When only one outrigger of a demolition robot is loaded, it tries to twist its bracket against the chassis. This part braces the bracket's inner lug against the chassis end plate. At 140 mm from the machine's centre line the gap between end plate and lug is 37.6 mm; the lug stands 10 degrees askew, so the gap grows outward by 1.8 mm in every 10 mm. A shelf closes the gap below, and the lug rises more than 140 mm above it here. The foot pushes up with at most 7.3 kN, 197 mm out from the end plate. The place is open to mud and water. Four go into each of 100 machines a year.

A flat plate standing on edge across the gap is stiff in just the direction in which the lug wants to tilt. I make it 37.6 x 130 x 10 mm, laser-cut from S355 and welded to end plate and lug.

The foot's moment at the end plate is 7.3 x 0.197 = 1.44 kN m. If this gusset took it alone, the stress there would be 1,440,000 / 28,200 = 51 MPa. The shelf and the rest of the bracket share the load, so the real figure is lower.

The end towards the lug stays square. At the near face it touches, and at the far face the skew leaves 1.8 mm, which the weld fills. A bevel would need a second operation and could be welded in the wrong way round. Square, and alike either way up, one piece serves all four corners.

The plate also needs a drain. With the end plate, the lug, the shelf and the bracket's spine on the centre line it bounds a pocket that is otherwise open only at the top. Behind a plain rectangle about 0.4 litres of water and mud could stand there, up to 120 mm deep, and rust the welds. So I cut a half-round notch of 12 mm radius in the middle of both short edges, and one lies on the shelf whichever way up the plate is welded. Beside it 6.8 mm of edge are left at each end, which keeps the corner welds out of the drain. Between the notches the plate is 106 mm high, where even the whole moment gives only 1,440,000 / 18,700 = 77 MPa.

The model, in build123d:

```python
"""Leg gusset. From the end plate to an inner lug: it takes the twist of one loaded outrigger."""

import math
from build123d import *

END_X = 615
LEG_AT = (716, 252, 245)
LEG_SKEW = 10
LEG_LUG_GAP = 62
LEG_LUG_T = 12
SPINE_H = 130
GUSSET_Y = 140
GUSSET_T = 10
GUSSET_DRAIN_R = 12


def polar(r, angle, about=(0, 0)):
    return about[0] + r * math.cos(math.radians(angle)), about[1] + r * math.sin(math.radians(angle))


def heading(a, b):
    return math.degrees(math.atan2(b[1] - a[1], b[0] - a[0]))


def span(a, b):
    return math.dist(a[:2], b[:2])


def grid(dx, dy, about=(0, 0)):
    return [(about[0] + i * dx / 2, about[1] + j * dy / 2) for i in (-1, 1) for j in (-1, 1)]


def turn_at(a, b, c):
    """The angle by which the way a, b, c turns left at b."""
    return (heading(b, c) - heading(a, b) + 180) % 360 - 180


def face_of(runs):
    """A face from corners, each (point,) or an arc (start, middle, end), with straight sides between them."""
    edges = []
    for run, after in zip(runs, runs[1:] + runs[:1]):
        if len(run) == 3:
            edges.append(Edge.make_three_point_arc(*run))
        if span(run[-1], after[0]) > 1e-6:
            edges.append(Edge.make_line(run[-1], after[0]))
    face = Face(Wire(edges))
    return face if face.normal_at().Z > 0 else -face


def rounded(*corners):
    """A polygon through corners (x, y) or (x, y, radius)."""
    runs = []
    for k, p in enumerate(corners):
        before, after, r = corners[k - 1], corners[(k + 1) % len(corners)], p[2] if len(p) > 2 else 0
        turn, way = turn_at(before, p, after), heading(before, p)
        side, back = math.copysign(90, turn), r * math.tan(math.radians(abs(turn) / 2))
        centre = polar(r, way + side, polar(-back, way, p))
        runs.append([polar(r, way - side + turn * f, centre) for f in (0, 0.5, 1)] if r else [p[:2]])
    return face_of(runs)


def plate(outline, t, holes=None, windows=()):
    """A flat piece on z = 0: holes is {diameter: centres}, windows are faces."""
    with BuildPart() as part:
        with BuildSketch():
            add(outline)
            for window in windows:
                add(window, mode=Mode.SUBTRACT)
            for d, centres in (holes or {}).items():
                with Locations(*[c[:2] for c in centres]):
                    Circle(d / 2, mode=Mode.SUBTRACT)
        extrude(amount=t)
    return part.part


def oblong(length, width, r=0, about=(0, 0)):
    low_left, high_left, low_right, high_right = grid(length, width, about)
    return rounded(*[(*p, r) for p in (low_left, low_right, high_right, high_left)])


skew = math.radians(LEG_SKEW)
length = LEG_AT[0] - END_X - (LEG_AT[1] - GUSSET_Y) * math.tan(skew) - (LEG_LUG_GAP / 2 + LEG_LUG_T) / math.cos(skew)

# A half-round notch in each short edge: the lower one drains the pocket behind the plate, whichever way up it is welded.
drains = [(length / 2, y) for y in (0, SPINE_H)]

result = plate(oblong(length, SPINE_H, about=(length / 2, SPINE_H / 2)), GUSSET_T, {2 * GUSSET_DRAIN_R: drains})
```
